Design the channel-carrying body of a teaching microfluidic chip. It is plasma bonded, without adhesive, to the middle of a flat glass slide that closes its channels from below.

- Room on the glass: 51 × 23 mm, 5 mm high.
- Two separate channels, 50 and 100 µm wide, each with two inlets joining into one outlet. They must be told apart under the microscope.
- Water at 20 °C: 40 µL/min total through either channel under 1 bar.
- At 1 µL/min, a dye of 5 × 10⁻¹⁰ m²/s evens out to within 15% before the outlet.
- Steel tube pins, 0.86 to 0.92 mm outside, enter 2 mm from the top by hand, under 5 N. They seal at 3 bar without sealant and stand at least 8 mm apart.
- Clear; meets water and 70% ethanol; one empty autoclave cycle at 121 °C.
- 3,000 a year, with other layouts to follow at little tooling cost.

A bare pin seals only if the body stretches round it, so I cast clear silicone on a patterned master. A new layout then needs little more than a new master.

Grooves 50 µm deep drop 0.66 bar in the narrow channel at 40 µL/min; at 30 µm its stem alone would drop 1.8 bar. Mixing in the wide channel needs 14.4 mm, so the stems are 18.5 mm long.

Four inlets abreast would need 24 mm, so one Y is turned half round. Arms of 6.6 mm at 90° put paired inlets 9.3 mm apart.

The ports are 0.6 mm bores, cored after curing. The rubber grips a 0.9 mm pin with 4.1 bar, and the loosest with about 3.2. Pads of 1.1 mm allow the bore to be 0.25 mm off centre. At 4 mm thick, the slab leaves 2 mm below the pin's tip.

One tick marks the narrow stem and two the wide, cast with the grooves.

CAD program (CadQuery, mm):

```python
"""Slab. The finished slab; with a rim and not yet cored, its casting."""

import math

import cadquery as cq

SLAB_LENGTH = 45
SLAB_WIDTH = 20
SLAB_THICKNESS = 4
NARROW_WIDTH = 0.05
WIDE_WIDTH = 0.1
CHANNEL_DEPTH = 0.05  # one resist layer for all grooves and pads
JUNCTION = (-11.8, -2.9)  # of the narrow Y
STEM_LENGTH = 18.5
ARM_LENGTH = 6.6
FORK_ANGLE = 90
PAD_DIAMETER = 1.1
TICK_LENGTH = 1.2
TICK_WIDTH = 0.2
TICK_PITCH = 0.8
MARK_OFFSET = (4, -2)  # from the junction
PORT_DIAMETER = 0.6
CHANNELS = [(NARROW_WIDTH, 0), (WIDE_WIDTH, 180)]  # width, turn
BRANCHES = [  # length, heading from the junction
    (ARM_LENGTH, 180 - FORK_ANGLE / 2),  # first inlet
    (ARM_LENGTH, 180 + FORK_ANGLE / 2),  # second inlet
    (STEM_LENGTH, 0),  # outlet
]


def branch_ends(turn):
    """The centres of one Y's two inlets and its outlet."""
    c, s = math.cos(math.radians(turn)), math.sin(math.radians(turn))
    ends = []
    for length, heading in BRANCHES:
        x = JUNCTION[0] + length * math.cos(math.radians(heading))
        y = JUNCTION[1] + length * math.sin(math.radians(heading))
        ends.append((c * x - s * y, s * x + c * y))
    return ends


PORTS = [end for _, turn in CHANNELS for end in branch_ends(turn)]
rim = 0
cored = True

slab = cq.Workplane("XY").box(
    SLAB_LENGTH + 2 * rim, SLAB_WIDTH + 2 * rim, SLAB_THICKNESS, centered=(True, True, False)
)

# Grooves, width marks and end pads in the underside; the glass is their floor
grooves = cq.Workplane("XY").pushPoints(PORTS).circle(PAD_DIAMETER / 2).extrude(CHANNEL_DEPTH)
for width, turn in CHANNELS:
    channel = (
        cq.Workplane("XY", origin=(*MARK_OFFSET, 0))
        .rarray(TICK_PITCH, 1, round(width / NARROW_WIDTH), 1)
        .rect(TICK_WIDTH, TICK_LENGTH)
        .extrude(CHANNEL_DEPTH)
    )
    for length, heading in BRANCHES:
        branch = cq.Workplane("XY").box(length, width, CHANNEL_DEPTH, centered=(False, True, False))
        channel = channel.union(branch.rotate((0, 0, 0), (0, 0, 1), heading))
    grooves = grooves.union(channel.translate((*JUNCTION, 0)).rotate((0, 0, 0), (0, 0, 1), turn))
slab = slab.cut(grooves)

# Ports, cored through the middle of each pad
if cored:
    slab = (
        slab.faces(">Z")
        .workplane(origin=(0, 0, SLAB_THICKNESS))
        .pushPoints(PORTS)
        .hole(PORT_DIAMETER)
    )

result = slab
```
